A child lifts this lid off a toy's turret to free a jammed dart, then snaps it back. Spinning wheels lie below, so its absence must release a safety switch.

Datum: a point on the roof's centre seam; x to the rear, z up.

- The roof falls 1° to each side and is clear for y ±20 and x −9.5 to 61.
- Opening: x 3.5 to 27.5, y ±12. A second slot, x 39.1 to 44.3, y ±5.5, must be covered too.
- Catches: a rib at x 19.5 on each side of the opening, lower edge at z −6, with room down to z −8.4.
- Round holes on the seam: 4.2 mm at x 36 and 3.3 mm at x 58.2.
- Switch under the rear hole: plunger tip at z −3.3, travel 2 mm.
- It should let go at about 15 N.
- Load: 110 N down at x 21.
- 100,000 a year.

Two sprung arms at x 19.5 hold the lid. Each is 3 mm wide and about 1 mm thick below the roof, with a barb that hooks 0.65 mm under the rib. The barb's upper face is ramped, so that a pull frees it without a latch. The ramp falls 0.8 mm over its 0.7 mm width, which puts it at 41° to the pull. Bending an arm by 0.65 mm takes about 3 N; with a friction of 0.5, ABS on ABS, the two arms let go at about 15 N. At 45° the same sum gives about 18 N. With a fall of only 0.45 mm, at 57°, they would hold until about 55 N, and lock above a friction of 0.64. The 15 N is to be tested.

A 3.9 mm peg locates the lid. A longer one, 3 mm thick and reaching z −4.5, presses the switch by 1.2 mm, enough to work it with 0.8 mm of travel to spare.

The 110 N lands over the opening, where the roof gives no support. Cross ribs at x 14 and 25 span the 24 mm gap and rest on the roof beside it. Their undersides follow its 1° fall.

ABS flexes enough for the arms and is stiff enough for the ribs. Injection moulding forms it all in one piece, with a slide behind each barb. The sight in front is for looks.

CAD program (build123d, mm):

```python
"""Hatch. The jam door. Two barbed arms hold it in the roof and let go at a firm pull; off it, a switch stops the flywheels."""

import math
from build123d import *

WALL = 1.4
RIB_DRAFT = 0.6
TURRET_DRAFT = 1
HATCH_FROM, HATCH_TO, HATCH_W, HATCH_H, HATCH_RIBS = 2, 46, 19, 6, (14, 25, 36)
JAM_DOOR = (3.5, 27.5, 12)                                                            # the opening under the hatch: from, to, half width
CATCH_X, CATCH_W, CATCH_DROP, CATCH_L, BARB = 19.5, 3, 6, 8.4, 0.65                   # its two arms catch under ribs of the roof
HATCH_PEGS = [(36, 3.9, 2.2), (58.2, 3, 4.5)]


def sin(a):
    return math.sin(math.radians(a))


def cos(a):
    return math.cos(math.radians(a))


def tan(a):
    return math.tan(math.radians(a))


def polar(r, a):
    return r * cos(a), r * sin(a)


def bearing(p, q):
    return math.degrees(math.atan2(q[1] - p[1], q[0] - p[0]))


def post(x, y, tip, root, d, draft=RIB_DRAFT):
    """A boss or cored hole along Z: d at its tip, growing toward its root."""
    high, at = abs(root - tip), Plane((x, y, tip), x_dir=(1, 0, 0), z_dir=(0, 0, root - tip))
    return Solid.make_cone(d / 2, d / 2 + high * tan(draft), high, at) if draft else Solid.make_cylinder(d / 2, high, at)


def grown(points, by):
    """A polygon with each side moved outward."""
    hand = math.copysign(1, sum(p[0] * q[1] - q[0] * p[1] for p, q in zip(points, points[1:] + points[:1])))
    out = []
    for before, p, after in zip(points[-1:] + points[:-1], points, points[1:] + points[:1]):
        m, n = polar(hand, bearing(before, p) - 90), polar(hand, bearing(p, after) - 90)
        f = by / (1 + m[0] * n[0] + m[1] * n[1])
        out.append((p[0] + f * (m[0] + n[0]), p[1] + f * (m[1] + n[1])))
    return out


def between(points, z, others, other_z):
    """The flat-sided solid between two outlines whose sides are parallel."""
    top, foot = [(*p, z) for p in points], [(*p, other_z) for p in others]
    sides = [(top[k - 1], top[k], foot[k], foot[k - 1]) for k in range(len(top))]
    return Solid(Shell([Face(Wire.make_polygon(corners)) for corners in (top, foot, *sides)]))


def pad(points, tip, root, draft=RIB_DRAFT):
    """A flat-sided pad or pocket along Z: the outline at its tip, growing toward its root."""
    return between(points, tip, grown(points, abs(root - tip) * tan(draft)), root)


def rib(x0, x1, y0, y1, tip, root, draft=RIB_DRAFT):
    return pad([(x0, y0), (x1, y0), (x1, y1), (x0, y1)], tip, root, draft)


def within(solids, skin):
    return [s for solid in solids for s in (solid & skin).solids()]


def side_outline(x0, x1, y0, y1, radius, at):
    with BuildSketch(Plane.XY.offset(at)) as outline:
        with Locations(((x0 + x1) / 2, (y0 + y1) / 2)):
            RectangleRounded(x1 - x0, y1 - y0, radius)
    return outline.sketch


def across(points, x0, x1):
    """A prism along X from points (y, z)."""
    return Plane.YZ * pad(points, x0, x1, 0)


def hatch_skin(inset):
    def outline(back, z):
        return side_outline(HATCH_FROM + back, HATCH_TO - back, back - HATCH_W, HATCH_W - back, 11 - back / 2, z)

    with BuildPart() as skin:
        loft([outline(1.4 * inset, 0), outline(4.5 + inset / 2, HATCH_H - 1.2 - inset)], ruled=True)
        add(rib(-8.5 + inset, HATCH_FROM + 3 - inset, inset - 7, 7 - inset, HATCH_H + 1.5 - inset, 0, 5))
        if not inset:
            add(rib(HATCH_TO - 3, 60, -8, 8, 2.4, 0, 5))      # solid tail
            loft([outline(6, HATCH_H - 1.4), outline(8.5, HATCH_H + 0.2)], ruled=True)
    return skin.part


fall, edge = -HATCH_W * tan(TURRET_DRAFT), JAM_DOOR[2]      # the turret's roof falls away from its seam
roof = across([(0, 0), (HATCH_W, fall), (HATCH_W, -2), (-HATCH_W, -2), (-HATCH_W, fall)], HATCH_FROM, HATCH_TO)
arm = [(edge - 1.2, HATCH_H - 1.9), (edge + BARB + 0.05, HATCH_H - 1.9), (edge + BARB, 0), (edge - 0.05, 0), (edge - 0.05, -CATCH_DROP), (edge + BARB, -CATCH_DROP - 0.8),
       (edge + BARB, -CATCH_DROP - 1), (edge - 0.3, -CATCH_L), (edge - 0.95, -CATCH_L)]      # the barb's ramp falls 0.8 over 0.7, so that a pull of about 15 N frees it
with BuildPart() as hatch:
    add(hatch_skin(0))
    add(hatch_skin(WALL), mode=Mode.SUBTRACT)
    add([rib(-10, -2, -3, 3, HATCH_H + 1.1, HATCH_H + 2), across([(3.8, -1), (3.6, 3), (2.6, 4.5), (1, 5.2), (-1, 5.2), (-2.6, 4.5), (-3.6, 3), (-3.8, -1)], -10, -6)], mode=Mode.SUBTRACT)      # sight and its arch
    add([post(x, 0, -length, HATCH_H - 1.6 if x < HATCH_TO else 1, d) for x, d, length in HATCH_PEGS])
    add(rib(HATCH_FROM + 4.5, HATCH_TO - 4.5, -0.7, 0.7, 0, HATCH_H - 1.9))      # these ribs carry a hand's weight onto the turret
    add(within([rib(x - WALL / 2, x + WALL / 2, -HATCH_W, HATCH_W, -0.4, HATCH_H) - roof for x in HATCH_RIBS], hatch_skin(WALL / 2) + rib(HATCH_FROM, HATCH_TO, 3 - HATCH_W, HATCH_W - 3, -1, 0, 0)))
    add([across([(s * y, z) for y, z in arm], CATCH_X - 2, CATCH_X + 2) & rib(CATCH_X - CATCH_W / 2, CATCH_X + CATCH_W / 2, -15, 15, -CATCH_L - 1, HATCH_H) for s in (1, -1)])
    add(post(HATCH_PEGS[0][0], 0, HATCH_H - 2.6, -HATCH_PEGS[0][2], 1.7), mode=Mode.SUBTRACT)

result = hatch.part
```
